Design the bar that bridges two uprights of a cart frame and carries one end of a 20 mm thick aluminium plate, on which a robot arm stands.

Zero is the middle of the bar's top face, x across the cart. The uprights are mild steel tubes, 40 mm square outside, with flat tops centred at x = ±165. They are permanently joined to the bar. The plate lies on top and must come off again. It has four 9 mm holes at x = ±125, y = ±12, and takes M8 × 30 screws from above. Nobody can reach under the bar with a spanner.

Worst load: 800 N down, plus 75 N m that tilts the plate about the fore-and-aft line. The bar is coated together with the frame. 120 a year.

The screws come from above and no nut can be held below, so the bar itself must be the nut. That sets its thickness: an M8 × 30 screw leaves 10 mm below the 20 mm plate, and 12 mm of steel takes all of it in four through threads.

It is mild steel plate, because it is welded to the uprights, and laser-cut to 380 × 50 mm with 4 mm corners. The uprights' outer faces lie at ±185, so the bar stands 5 mm past each tube at the end and on both sides. That ledge takes the weld.

Strength follows easily. Each screw pair carries 400 N of weight plus 75 / 0.25 = 300 N from tilting, 40 mm from the upright's centre: 28 N m. Across the two threads 34 mm of width is left, with a modulus of 816 mm³, so the stress is 34 MPa.

The model, in OpenSCAD:

```openscad
// Cross bar. Here z = 0 is the middle of its underside; the top face, the brief's zero, lies at z = 12.

$fn = 96;
eps = 0.01;

FLOOR_HALF = 190;
BAR_THICK = 12;
BAR_WIDE = 50;
BAR_SPOTS = [for (u = [-125, 125], v = [-12, 12]) [u, v]];
BAR_THREAD = 8;
BAR_CORNER = 4;

// A rectangle about the origin with rounded corners.
module window(size, radius) {
    offset(r = radius)
        square([size.x - 2 * radius, size.y - 2 * radius], center = true);
}

difference() {
    linear_extrude(BAR_THICK)
        window([2 * FLOOR_HALF, BAR_WIDE], BAR_CORNER);

    for (spot = BAR_SPOTS)
        translate([spot.x, spot.y, -eps])
            cylinder(d = BAR_THREAD, h = BAR_THICK + 2 * eps);
}
```
